The fixed half of an exoskeleton's hip joint hangs from a frame bar and holds the joint's output bearing. Datum: the hip axis, and the common plane of bar and gear housing.

Frame bar: 60 mm high, centred 145 mm above the axis, with M6 threads in a 36 mm square and two 6 mm dowels 44 mm apart at 140 mm. A belt strap needs an M5 thread at 145 mm, on the wearer's side. A cable clip (left leg) or terminal block (right leg) needs an M4 thread at 78 mm, on the outer side.

Gear housing: 104 mm across, six M5 threads on an 84 mm circle. Its spigot clamps a bearing 40 × 65 × 10 mm, whose back lies 12.5 mm from the plane. A seal 45 × 52 × 4 mm closes the wearer's side. The swinging crank's face runs 18 mm from the plane.

An 8 mm stop pin sits 43 mm from the axis, 40 degrees behind upright, mirrored between the legs. Loads: 108 N m about the axis, 82 N m sideways. 10 a year.

The crank leaves 18 mm, so the arm is 17 mm thick and runs with a 1 mm gap. Within that, the bearing seat is bored 12.5 mm deep from one face and the seal seat takes the last 4 mm. Both are cut in one set-up, so the seal runs true to the bearing.

Sideways bending governs. The bar is 60 mm wide. Even with both 11 mm counterbores taken out at the screws, 82 N m gives the bar 45 MPa, well inside 6061. Blends of 20 mm radius lead the bar into the 104 mm ring.

Two dowels 44 mm apart take the hip's torque, 2.5 kN each, so the M6 screws only clamp. The gear housing's screw heads are sunk, out of the crank's way.

A stop pin hole is drilled on either side of upright. The builder fills the rear one, and the same milled part serves left and right. A pin in the front one would let the hip swing 100 degrees backward.

The part in CadQuery (millimetres):

```python
"""Hip arm. x runs up from the hip axis, z outward from the wearer; the common plane of bar and gear housing is z = 30."""

import math

import cadquery as cq

HIP_Z = 900
HIP_RANGE = (-20, 100)
SIDES = (-1, 1)  # either side of upright: the left leg's stop pin hole, then the right leg's
CLEAR = {3: 3.4, 4: 4.5, 5: 5.5, 6: 6.6, 8: 9, 10: 11}
COUNTERBORE = {5: (9.5, 5.5), 6: (11, 6.5), 8: (15, 8.5)}
LEAD_IN = 0.5
TIGHT = 0.02  # off the diameter of each seat for a pin
PELVIS_Z = 1045
SIDE_ARM_H = 60
BOLT_SQUARE = 36  # four M6 into the frame bar
HIP_DOWEL, HIP_DOWELS, HIP_DOWEL_Z = (6, 16), 44, -5  # two dowels pass the hip's torque from the hip arm to the frame bar
RING_D = 104
LINK_BLEND = 20
LINK_END_R = 6
ARM_Z, ARM_T = 13, 17
ARM_TOP = ARM_Z + ARM_T
SEAL_OD = 52
SEAL_W = 4
BEARING_OD = 65
BEARING_Z = 17.5
GEAR_BORE = 55
ARM_PCD = 84
ARM_SCREWS = 6
STOP_R = 43
STOP_PIN = 8
ARM_BORE = [(0, ARM_Z), (SEAL_OD + 2 * LEAD_IN, ARM_Z), (SEAL_OD, ARM_Z + LEAD_IN), (SEAL_OD, ARM_Z + SEAL_W), (GEAR_BORE, ARM_Z + SEAL_W), (GEAR_BORE, BEARING_Z),
            (BEARING_OD, BEARING_Z), (BEARING_OD, ARM_TOP - LEAD_IN), (BEARING_OD + 2 * LEAD_IN, ARM_TOP), (0, ARM_TOP)]
HIP_ARM_W = 60
HIP_ARM_L = PELVIS_Z - HIP_Z + SIDE_ARM_H / 2
ARM_CLIP_AT = 78


def link(width, length, d=RING_D):
    """A joint's ring with a bar along x, to either side."""
    plane = cq.Workplane("XY", origin=(0, 0, ARM_Z))
    bar = plane.center(length / 2, 0).rect(abs(length), width).extrude(ARM_T)
    return (
        plane.circle(d / 2).extrude(ARM_T)
        .union(bar)
        .edges("|Z").filter(lambda e: abs(e.Center().x - length) < 0.01).fillet(LINK_END_R)
        .edges("|Z").filter(lambda e: abs(e.Center().x) < d / 2).fillet(LINK_BLEND)
    )


def fixed_arm(width, length, clock, travel):
    """The ring that carries the output bearing, with a hole for the stop pin on either side."""
    bore = (
        cq.Workplane("XZ")
        .polyline([(d / 2, z) for d, z in ARM_BORE]).close()
        .revolve(360, (0, 0, 0), (0, 1, 0))
    )
    stop = math.radians(sum(travel) / 2)
    return (
        link(width, length)
        .cut(bore)
        .faces("<Z").workplane(origin=(0, 0, ARM_Z))
        .polarArray(ARM_PCD / 2, clock, 360, ARM_SCREWS)
        .cboreHole(CLEAR[5], *COUNTERBORE[5])
        .faces(">Z").workplane(origin=(0, 0, ARM_TOP))
        .pushPoints([(STOP_R * math.cos(stop), s * STOP_R * math.sin(stop)) for s in SIDES])
        .hole(STOP_PIN - TIGHT)
        .pushPoints([(ARM_CLIP_AT, 0)])
        .hole(4)
    )


result = (
    fixed_arm(HIP_ARM_W, HIP_ARM_L, 0, HIP_RANGE)
    .faces("<Z").workplane(origin=(PELVIS_Z - HIP_Z, 0, ARM_Z))
    .pushPoints([(0, 0)])
    .hole(5)  # for the belt strap
    .rarray(BOLT_SQUARE, BOLT_SQUARE, 2, 2)
    .cboreHole(CLEAR[6], *COUNTERBORE[6])
    .pushPoints([(HIP_DOWEL_Z, s * HIP_DOWELS / 2) for s in SIDES])
    .hole(HIP_DOWEL[0] + 0.02)
)
```
